An immersion pump stands on this lid of a coolant tank. Take x from the machine's centre plane toward the near side and y rearward from the tank's front, in mm.

The deck below has an opening at x = -195 to 44, y = 20 to 313. Beyond its far edge, a deck bar reaches to x = -232 and can take screws. Along the near edge, two hooks welded under the lid at y = 50 and 210 catch the deck. Neighbouring lids leave the room from x = -214 to 60 and up to y = 329.

The pump hangs from a welded tube, 194 outside and 186 inside, centred at (-83, 120). Its lower end, 134 across, must pass through. Pump, fittings and tube weigh 15 kg, and starting gives 2.8 Nm. The lid is wet with emulsion and has to come off for service. Yearly number: 200.

The lid must carry 15 kg over an opening and still come off. I cut it by laser from 3 mm S235 sheet. Tube and hooks are welded on before painting.

It measures 270 × 325 mm, which overlaps the opening by 14 or more on every side and leaves 2 to the lids around it.

The pump's hole is 178. That is 8 less than the tube's bore, so the tube's whole wall stands on sheet, with a ledge of 4 inside it. The pump's lower end of 134 passes with 22 all round.

The hooks hold the near edge, so only the far edge needs screws. Two holes of 5.5 at x = -203, y = 150 and 280, put M5 screws into the deck bar, 8 from the opening. There is also a finger hole of 24 at (14, 254), outside the tube.

CAD program (FreeCAD, mm):

```python
"""Pump lid."""

import FreeCAD as App
import Part
from FreeCAD import Vector

CLEAR = {4: 4.5, 5: 5.5, 6: 6.6, 8: 9, 10: 11}  # clearance holes by the screw's size, ISO 273
SHEET = 3
HALF = 212  # from the machine's centre plane to the lid's far edge
LID_SEAM_X = 58
LID_SEAM_Y = 327
LID_GAP = 2
LID_R = 2
FINGER_D = 24
FINGER_HOLES = {"pump": (14, 254), "middle": (-80, 476), "far": (-298, 587)}
PUMP_LID_SCREWS = [(-203, 150), (-203, 280)]
PUMP_AT = (-83, 120)
COLLAR_D = 194
COLLAR_T = 4


def holes(shape, diameter, places):
    """Cuts round holes through the sheet."""
    return shape.cut([Part.makeCylinder(diameter / 2, SHEET, Vector(x, y, 0)) for x, y in places])


lid = Part.makeBox(HALF + LID_SEAM_X, LID_SEAM_Y - LID_GAP, SHEET, Vector(-HALF, LID_GAP, 0))
lid = lid.makeFillet(LID_R, [e for e in lid.Edges if e.BoundBox.ZLength > SHEET / 2])
lid = holes(lid, COLLAR_D - 4 * COLLAR_T, [PUMP_AT])
lid = holes(lid, FINGER_D, [FINGER_HOLES["pump"]])
lid = holes(lid, CLEAR[5], PUMP_LID_SCREWS)

result = lid
Part.show(result)
```
